A moulded coil former fits loosely over an iron limb, and this part takes up the play so that the coil cannot rattle at 100 Hz. It is driven down from above into a channel between former and limb strap, 94.4 mm long and 16.8 mm wide at its foot, 1.0 mm deep there and widening at 0.6° towards the top. It must insulate, stand class F heat and a varnish bake, and stay put while the reactor is handled; 36,000 are needed a year.

The wedge has the channel's own 0.6° taper, so it bears along its whole length instead of at one edge. That slope is about 1 in 95, far below any likely friction, so it holds itself until the varnish sets.

It is 70 mm long, 1.13 mm thick at the tip and 1.86 mm at the head. At nominal fit it sits midway, with 12.2 mm of channel free at each end. That travel takes up 0.13 mm of variation either way. A width of 16 mm leaves 0.8 mm beside it.

Pultruded glass fibre insulates and bears the heat. The strip is made 70 mm wide with the taper across it, and each wedge is a 16 mm length sawn off. No face needs machining.

The part in CadQuery (millimetres):

```python
"""Wedge. Driven down between strap and bobbin until it is tight along its whole length.

Drawn lying on its strap face, z = 0; the head, which is the top in use, points to +Y.
"""

from math import radians, tan
import cadquery as cq

LAYER_TURNS = 17
TURN_PITCH = 5
COIL_H = (LAYER_TURNS + 1) * TURN_PITCH
DRAFT = 0.6
SLOPE = tan(radians(DRAFT))
FLANGE_T = 2.2
WEDGE_W, WEDGE_L, CHANNEL_T = 16, 70, 1  # a wedge and its channel, which is CHANNEL_T deep at its foot, both taper by DRAFT
BOBBIN_H = COIL_H + 2 * FLANGE_T


def wedge_section():
    tip, head = (CHANNEL_T + (BOBBIN_H + run) / 2 * SLOPE for run in (-WEDGE_L, WEDGE_L))
    return [(-WEDGE_L / 2, 0), (WEDGE_L / 2, 0), (WEDGE_L / 2, head), (-WEDGE_L / 2, tip)]


result = cq.Workplane("YZ").polyline(wedge_section()).close().extrude(WEDGE_W / 2, both=True)
```
